A gym machine has a pair of knee pads on a rocker that tips from side to side. At each end of its travel, a rubber bumper on the rocker lands on a fixed steel stop. This part is the face that the bumper meets.

- It closes the end of a flat oval steel tube, 69.75 × 38 mm outside with a 3 mm wall. The tube's other end is welded shut against the frame.
- The bumper arrives square to the tube's end and on its centre. Its flat face is about 60 × 28 mm, turned 8.5° from the tube's oval.
- It holds about 1 kN for as long as the user kneels, and takes a light knock at each change of leg.
- No edge may cut the rubber or catch a hand.
- The tube is welded, then washed and powder coated with the frame; hot air must be able to leave it.
- 600 a year.

The stop needs a flat, stiff lid on an open tube. I cut it by laser from 6.35 mm S235 plate, which welds readily to the tube and takes the same coating.

Its outline repeats the tube's oval, 69.75 × 38 mm. Nothing then stands out past the tube to catch a hand, and the bumper's flat face still lands wholly on the plate despite its 8.5° turn. The load is only about 1 kN, spread by rubber over an opening 32 mm wide, so the plate needs no ribs.

An 8 mm hole in the middle vents the tube, which would otherwise be sealed at both ends during welding and in the oven. In the centre it lies well away from the weld and from the bumper's rim.

The laser leaves the edges square, round the outline where a hand can reach and at the vent, where the load presses the middle of the bumper onto them. On the face that the bumper meets, I therefore round both edges to a radius of 1 mm before the plate is welded on. This leaves a flat of 67.75 × 36 mm, which still takes the bumper's whole face: with its turn, that reaches 16.4 mm to either side of the plate's long axis, and the flat reaches 18 mm.

The part in CadQuery (millimetres):

```python
"""Striker."""

import cadquery as cq

SMALL = (69.75, 38)
THICK = 6.35
VENT = 8
ROUND = 1  # radius of the edges on the bumper's side

result = (
    cq.Workplane("XY")
    .slot2D(*SMALL, angle=90)
    .extrude(-THICK)
    .faces(">Z")
    .workplane()
    .hole(VENT)
    .faces("<Z")  # the bumper meets this face; the tube is welded to the other
    .edges()
    .fillet(ROUND)
)
```
